- Job: carry the screen of an RJ45 jack from the plug's metal shell to the panel and to a rear metal shell, and cover the jack's nose.
- Datum: port face and its lower edge, mm.
- Nose to be covered: plastic, 13.94 wide, from 0.28 to 15.72 high. From the face to 8.9 behind it, the part may not exceed 14.5 x 16 outside, to enter a 14.7 wide panel opening.
- A rigid plastic lug, 9.8 wide, stands on the nose from 4.8 to 7.4 behind the face and rises to 17.7. It is there before this part goes on.
- Port to leave open: 11.9 x 6.8 from height 5.0, with latch slots 6.3 wide to 13.3 and 4.06 wide to 14.7.
- Plug shell: 11.68 wide, reached at height 8.4; side pockets in the plastic, from 7.2 to 11.6 high, are 12.6 apart there. 2,000 matings.
- Rear shell: two sprung uprights, outer faces 15.3 apart, each with a 1.0 hole 10.2 behind the face at height 14.3. The two parts must stay joined.
- 500,000 a year, indoors.

One part has to be skin, spring and joint, so I fold it from 0.25 mm half-hard C260 brass in a progressive die and nickel it.

A 10.2 x 3.0 window in the top lets it be lifted over the lug and lowered. The bottom flap is folded under only afterwards. The face hangs from the top by a 7 mm neck.

Two fingers, 1.8 wide, bend back into the port. Their crests lie 5.2 behind the face and 0.3 inside the plug's shell on each side. As a plain beam each would press with about 2 N at some 480 MPa, above the brass's yield of about 360. The narrow strip at the root gives too, but a small set is likely, and the grip after 2,000 matings must be tested.

At the rear, two ears lap the uprights and are pressed shut. A dimple in each, 0.35 high and 1.1 wide at its root, wedges in the 1.0 hole.

The model, in CadQuery:

```python
"""Front shield. It is lifted over the lug; then its ears are pressed shut and its flap is folded under."""

from math import cos, radians, sin
import cadquery as cq

PLAY = 0.05
SHEET = 0.25
BEND_R = 0.25
RELIEF = 0.4
MID, SKIN = SHEET / 2, SHEET + 0.03
FACE_W, FACE_H, NOSE_END = 14.5, 16, -8.9
LUG_W = 9.8
LUG_L = 2.6
LUG_Y = -7.4
COLLAR_END = -11.1
NOTCH_W = 6.5
NOTCH_Y = -9.9
PORT_W = 11.9
PORT_H = 6.8
PORT_Z = 5
PLUG_W = 11.68
WIDE_SLOT = 6.3
WIDE_Z = 13.3
NARROW_SLOT = 4.06
NARROW_Z = 14.7
FINGER_W = 1.8
FINGER_CREST = -5.2
FINGER_END = -5.9
FINGER_GIVE = 0.3
FINGER_ROOT_X, FINGER_Z = PORT_W / 2 + MID, PORT_Z + PORT_H / 2
NECK_W, NECK_NOTCH_W, NECK_NOTCH_Y, WAIST_W, PLATE_Z = 7, 11.6, -0.65, 13.2, (1, 15.3)
LUG_WINDOW = (LUG_W + 0.4, LUG_Y - 0.2, LUG_Y + LUG_L + 0.2)
EAR_Z, DIMPLE_Z, DIMPLE_D, DIMPLE_H = 12.8, 14.3, 0.4, 0.35
FLAP_END = -5
BASE_W = 15.8
BASE_FRONT = -9.3
EAR_Y = (BASE_FRONT + COLLAR_END) / 2


def rearward(y):
    return cq.Workplane("XZ", origin=(0, y, 0))


def band(plane, width, low, high):
    """A rectangle of sheet, centred across the plane, from low to high."""
    return plane.center(0, (low + high) / 2).rect(width, abs(high - low)).extrude(SHEET)


def symmetric(half):
    return [*half, *[(-x, y) for x, y in reversed(half)]]


def formed(plane, points, t=SHEET, r=BEND_R):
    """The section of a bent strip, from the corners of its middle line."""
    section = plane
    bend = r + t / 2
    # up the left side of the line, then back down the other
    for side in (points, points[::-1]):
        line = [cq.Vector(*p) for p in side]
        runs = [(b - a).normalized() for a, b in zip(line, line[1:])]
        normals = [cq.Vector(-d.y, d.x) for d in runs]
        start = line[0] + normals[0] * (t / 2)
        go = section.moveTo if side is points else section.lineTo
        section = go(start.x, start.y)
        for corner, run, n0, n1 in zip(line[1:], runs[1:], normals, normals[1:]):
            turn = 1 if run.dot(n0) > 0 else -1
            middle = (n0 + n1).normalized()
            centre = corner + middle * (turn * bend / middle.dot(n0))
            reach = t / 2 - turn * bend
            a = centre + n0 * reach
            section = section.lineTo(a.x, a.y).threePointArc(centre + middle * reach, centre + n1 * reach)
        end = line[-1] + normals[-1] * (t / 2)
        section = section.lineTo(end.x, end.y)
    return section.close()


def channel(width, lip, back):
    """The middle line of a U of sheet."""
    return symmetric([(MID - width / 2, lip), (MID - width / 2, back)])


def port_outline(grow=0):
    return (
        band(rearward(0), PORT_W + 2 * grow, PORT_Z - grow, PORT_Z + PORT_H + grow)
        .union(band(rearward(0), WIDE_SLOT + 2 * grow, PORT_Z, WIDE_Z + grow))
        .union(band(rearward(0), NARROW_SLOT + 2 * grow, PORT_Z, NARROW_Z + grow))
    )


NECK_LINE = [(-1, FACE_H - MID), (-MID, FACE_H - MID), (-MID, PLATE_Z[1])]
FLAP_LINE = [(-MID, PLATE_Z[0]), (-MID, MID), (FLAP_END, MID)]
FINGER_X = PLUG_W / 2 - FINGER_GIVE + MID
FINGER_LINE = [(FACE_W / 2, -MID), (FINGER_ROOT_X, -MID), (FINGER_X, FINGER_CREST), (FINGER_X + 0.1, FINGER_END)]
FINGER_RELIEF_X = FINGER_ROOT_X + BEND_R + MID + 0.05


def ear_line(splay):
    x, z, length = BASE_W / 2 - MID, FACE_H - MID, FACE_H - MID - EAR_Z
    return [(0, z), (x, z), (x + length * sin(radians(splay)), z - length * cos(radians(splay)))]


def dimple(x):
    """A flat-topped cone with 45 degree walls, pointing inward from x in the ear's frame."""
    return cq.Solid.makeCone(
        DIMPLE_D / 2 + DIMPLE_H,
        DIMPLE_D / 2,
        DIMPLE_H,
        pnt=cq.Vector(x, 0, DIMPLE_Z - FACE_H + MID),
        dir=cq.Vector(-1, 0, 0),
    )


splay = 0
flap_line = FLAP_LINE

# ears, whose dimples sit in the rear shell's uprights
ear = cq.Location((BASE_W / 2 - MID, EAR_Y, FACE_H - MID), (0, -splay, 0))
shield = (
    formed(rearward(BASE_FRONT), ear_line(splay))
    .extrude(BASE_FRONT - COLLAR_END)
    .union(cq.Workplane(obj=dimple(-MID).moved(ear)))
    .cut(cq.Workplane(obj=dimple(MID).moved(ear)))
    .mirror("YZ", union=True)
)

# top and sides
top = cq.Workplane("XY", origin=(0, 0, FACE_H - SHEET))
shield = (
    shield.union(formed(rearward(-SKIN), channel(FACE_W, 0, FACE_H - MID)).extrude(-NOSE_END - SKIN))
    .union(band(top, WAIST_W, NOSE_END, BASE_FRONT))
    .cut(band(top, *LUG_WINDOW))
    .cut(band(top, NOTCH_W, NOTCH_Y, COLLAR_END))
    .cut(band(top, NECK_NOTCH_W, 0, NECK_NOTCH_Y))
)

# face and bottom flap, hung from the top by a neck
shield = (
    shield.union(formed(cq.Workplane("YZ"), NECK_LINE).extrude(NECK_W / 2, both=True))
    .union(formed(cq.Workplane("YZ"), flap_line).extrude(FACE_W / 2 - SKIN, both=True))
    .union(band(rearward(0), FACE_W, *PLATE_Z))
    .cut(port_outline(PLAY))
    .cut(
        band(
            rearward(0),
            2 * FINGER_RELIEF_X,
            FINGER_Z - FINGER_W / 2 - RELIEF,
            FINGER_Z + FINGER_W / 2 + RELIEF,
        )
    )
)

# earth fingers, which press on the plug's shell with a crest
finger = formed(cq.Workplane("XY", origin=(0, 0, FINGER_Z)), FINGER_LINE).extrude(FINGER_W / 2, both=True)
shield = shield.union(finger).union(finger.mirror("YZ"))

result = shield
```
